The belly closes a small drone from below and houses its slide-in battery. Datum: the ground under the rotors' centre, y aft, z up, in mm.

- Frame above: flat underside at z 22.8, 0.95 thick. Holes of 1.7 at x ±12.8, y 3, 19 and 36. Tapping screws 1.4 x 4 come down through those at y 3 and 36.
- Chin ahead: its rear face leans from y -5.4 at z 7.5 to -4.6 at z 22.8. Its half width there grows from 12.9 to 14.6. An opening in that face, from x -10 to -3 and from z 11.5 up, must get air through the belly for a 1 W video module.
- Battery: 22.2 wide at its underside, z 8.5, widening 0.6° a side; front at y -3.8. It leaves through the tail. Its sprung catch is 6 wide, with its rear face at y 38.3, and reaches down to z 7.7. A release lip, 15.2 wide at y 42.2, reaches z 6.2.

In a fall the battery pulls on its catch with 62 N. Stay within 15.8 of the centre line, clear of the duct outlets. We need 100,000 a year.

A thin tub with an open tail suits injection moulding, and ABS gives it stiffness at a 0.95 mm wall.

Three pairs of ribs do two jobs. They guide the battery with 0.2 mm a side, and they carry the fixings: 1.1 mm screw holes at y 3 and 36, and locating pins at y 19. Each rib has a lead-in and the tail's mouth flares, so a child needn't aim. A 1.3 mm high stop across the front sets the battery's depth.

The catch drops into a window 6.8 mm wide that ends at y 38.5, 0.2 behind it. Between the window and the lip's notch stays 2.7 mm of floor. As a beam 6.8 mm long, held at both ends, that strip bends at (62 x 6.8 / 12) / (0.95 x 2.7² / 6) = 30 MPa. That is near what ABS stands, so the fall must be tested. The notch runs out through the tail, so the lip slides free.

Four slots lie within a frame that stands 0.35 mm proud. They can't feed the video module in flight: the battery lies over all four, 0.05 mm above the floor, and shuts them. So the module's air comes in by a notch through the stop and the floor's front edge, from x -9 to -3 and back to y -3.8. It lies ahead of the battery, straight below the chin's opening, and leaves 14 mm of the stop. It opens only 6 x 1.5 = 9 mm², a tenth of the slots' area, so the video module's temperature must be measured in flight.

The part in build123d (millimetres):

```python
"""Belly."""

import functools
import math
from build123d import *

WALL = 0.95
DRAFT, LEAST_DRAFT = 1, 0.55
PLAY, LEAD_IN = 0.1, 0.6
FLOOR_Z = 22.8
PILOT_D = 1.1
PILOT_DEPTH = 3.7
PIN_D = 1.4
BELLY_Z, BELLY_TOP_X, BELLY_FOOT_X, BELLY_CHAMFER, BELLY_CORNER_R = 7.5, 14.6, 12.9, 1.2, 1.5
SPLIT_TOP_Y, SPLIT_FOOT_Y, BELLY_TOP_Y, BELLY_FOOT_Y = -4.6, -5.4, 47, 44.6
VENT_Y, VENT_PITCH, VENT_L, VENT_W, VENT_COUNT, VENT_RIM, VENT_RECESS = -1.5, 3, 17, 1.4, 4, 0.4, 0.35
AIR_NOTCH_X = (-9, -3)  # below the opening in the chin's rear face
BELLY_SCREW_X, BELLY_SCREW_YS, BELLY_PIN_Y = 12.8, (3, 36), 19
PACK_X = 11.1
PACK_FRONT = -3.8
PACK_Z = 8.5
PACK_DRAFT = 0.6
TONGUE_W = 15.2
LIP_Y = 42.2
CATCH_Y = 38.3
CATCH_W = 6
CATCH_PLAY = 0.2
FLOOR_TOP = FLOOR_Z + WALL
BELLY_TOP = BELLY_Z + WALL


def tan(degrees):
    return math.tan(math.radians(degrees))


def both_sides(x, *ys):
    return [(side * x, y) for y in ys for side in (1, -1)]


def turned(*points):
    """A solid of revolution about z through (r, z) corners."""
    with BuildPart() as solid:
        with BuildSketch(Plane.XZ):
            Polygon(*points, align=None)
        revolve(axis=Axis.Z)
    return solid.part


def pins(places, d, z0, z1, taper=DRAFT):
    """Round posts or holes, d across at z0, that narrow toward z1."""
    post = turned((0, z0), (d / 2, z0), (d / 2 - abs(z1 - z0) * tan(taper), z1), (0, z1))
    return [Pos(*place) * post for place in places]


def block(x0, x1, y0, y1, z0, z1, taper=0):
    """A rib, pad or pocket of that size at z0, that narrows toward z1."""
    seat = Plane(((x0 + x1) / 2, (y0 + y1) / 2, z0), x_dir=(1, 0, 0), z_dir=(0, 0, z1 - z0))
    with BuildPart() as solid:
        with BuildSketch(seat):
            Rectangle(abs(x1 - x0), abs(y1 - y0))
        extrude(amount=abs(z1 - z0), taper=taper)
    return solid.part


def slab(plane, width, *points):
    """A polygon on that plane, as wide to each side of it."""
    with BuildPart() as solid:
        with BuildSketch(plane):
            Polygon(*points, align=None)
        extrude(amount=width / 2, both=True)
    return solid.part


def belly_x(z):
    return BELLY_FOOT_X + (BELLY_TOP_X - BELLY_FOOT_X) * (z - BELLY_Z) / (FLOOR_Z - BELLY_Z)


def split_y(z):
    """The leaning joint between chin and belly."""
    return SPLIT_FOOT_Y + (SPLIT_TOP_Y - SPLIT_FOOT_Y) * (z - BELLY_Z) / (FLOOR_Z - BELLY_Z)


def tail_y(z):
    return BELLY_FOOT_Y + (BELLY_TOP_Y - BELLY_FOOT_Y) * (z - BELLY_Z) / (FLOOR_Z - BELLY_Z)


def tub(depth, top, *side_view, corner=0):
    """A length of the underbody, depth inside its skin: its side view, cut to the leaning flanks."""
    low = BELLY_Z + depth
    with BuildPart() as body:
        add(slab(Plane.YZ, 40, *side_view))
        add(
            slab(Plane.XZ, 130, *((side * (belly_x(z) - depth), z) for side, z in ((1, low - 1), (1, top + 1), (-1, top + 1), (-1, low - 1)))),
            mode=Mode.INTERSECT,
        )
        square = body.part
        under = body.faces().filter_by(lambda face: face.normal_at().Z < -0.5).edges()
        chamfer([edge for edge in under if abs(edge.center().X) > 5], BELLY_CHAMFER - 0.55 * depth)
        if corner:
            upright = [edge for edge in square.faces().sort_by(Axis.Y)[-1].edges() if abs(edge.center().X) > 5]
            add(square.fillet(corner, upright), mode=Mode.INTERSECT)
    return body.part


def belly_tub(depth, top, front):
    low = BELLY_Z + depth
    side_view = (split_y(low) + front, low), (tail_y(low) - depth, low), (tail_y(top) - depth, top), (split_y(top) + front, top)
    return tub(depth, top, *side_view, corner=BELLY_CORNER_R - depth)


def way_x(z):
    return PACK_X + 0.2 + (z - PACK_Z) * tan(PACK_DRAFT)


def pack_way():
    """The battery's way in, between the belly's ribs and through its tail."""
    return slab(Plane.XZ, 120, *((side * way_x(z), z) for side, z in ((1, BELLY_TOP), (1, 25), (-1, 25), (-1, BELLY_TOP))))


def mouth():
    """The lead-in of the battery's way: a flare through the tail, and a ramp on the floor's end."""
    end, drop = tail_y(BELLY_TOP) - WALL, WALL - 0.5
    with BuildPart() as flare:
        for z in (BELLY_Z - 0.5, FLOOR_Z + 0.5):
            with BuildSketch(Plane.XY.offset(z)):
                Polygon(*both_sides(way_x(z), tail_y(z) - WALL)[::-1], *both_sides(way_x(z) + 2 * LEAD_IN, tail_y(z) + WALL), align=None)
        loft()
        add(slab(Plane.YZ, 2 * way_x(BELLY_TOP), (end - 2 * LEAD_IN, BELLY_TOP), (end, BELLY_TOP - drop), (end, BELLY_TOP)))
    return flare.part


@functools.cache
def make_belly():
    with BuildPart() as hollow:
        add(belly_tub(WALL, FLOOR_Z + 1, -1))
        for y, width in zip((*BELLY_SCREW_YS, BELLY_PIN_Y), (3.2, 3.2, 2.1)):  # guide ribs that carry the screws and pins, each with a lead-in
            with BuildPart(mode=Mode.SUBTRACT):
                with BuildSketch(Plane.XY.offset(BELLY_Z)):
                    with Locations((0, y)):
                        Rectangle(32, width)
                    with Locations((0, y + width / 2)):
                        Trapezoid(2 * (PACK_X + 0.2 + LEAD_IN), 2 * LEAD_IN, 45, rotation=180, align=(Align.CENTER, Align.MIN), mode=Mode.SUBTRACT)
                extrude(amount=FLOOR_Z + 2 - BELLY_Z, taper=LEAST_DRAFT)
    with BuildPart() as belly:
        add(belly_tub(0, FLOOR_Z, PLAY))
        add(hollow.part, mode=Mode.SUBTRACT)
        add([pack_way(), mouth()], mode=Mode.SUBTRACT)
        add(block(-PACK_X + 1, PACK_X - 1, PACK_FRONT - 1.15, PACK_FRONT - 0.02, BELLY_TOP, BELLY_TOP + 1.3, LEAST_DRAFT))  # the battery's stop
        # The video module's air comes in ahead of the battery, which shuts the grille
        add(block(*AIR_NOTCH_X, SPLIT_FOOT_Y, PACK_FRONT, BELLY_TOP + 1.4, BELLY_Z - PLAY, LEAST_DRAFT), mode=Mode.SUBTRACT)
        add(pins(both_sides(BELLY_SCREW_X, BELLY_PIN_Y), PIN_D + 0.1, FLOOR_Z, FLOOR_TOP + 0.3, 5))
        add(pins(both_sides(BELLY_SCREW_X, *BELLY_SCREW_YS), PILOT_D, FLOOR_Z, FLOOR_Z - PILOT_DEPTH, 0), mode=Mode.SUBTRACT)
        with BuildSketch(Plane.XY.offset(BELLY_Z - 1)):
            with Locations([(0, VENT_Y + k * VENT_PITCH) for k in range(VENT_COUNT)]):
                SlotOverall(VENT_L, VENT_W)
            with Locations((0, CATCH_Y + CATCH_PLAY)):
                Rectangle(CATCH_W + 0.8, 3.2, align=(Align.CENTER, Align.MAX))
            with Locations((0, LIP_Y - 1)):
                Rectangle(TONGUE_W + 0.8, 6, align=(Align.CENTER, Align.MIN))
        extrude(amount=WALL + 1.1, mode=Mode.SUBTRACT)
        with BuildSketch(Plane.XY.offset(BELLY_Z)):  # the grille lies sunk in a frame, which stands proud so that the slats keep their wall
            with Locations((0, VENT_Y + (VENT_COUNT - 1) * VENT_PITCH / 2)):
                for rim, mode in ((VENT_RIM + 1.1, Mode.ADD), (VENT_RIM, Mode.SUBTRACT)):
                    RectangleRounded(VENT_L + 2 * rim, (VENT_COUNT - 1) * VENT_PITCH + VENT_W + 2 * rim, rim, mode=mode)
        extrude(amount=VENT_RECESS, dir=(0, 0, -1), taper=15)
    return belly.part


result = make_belly()
```
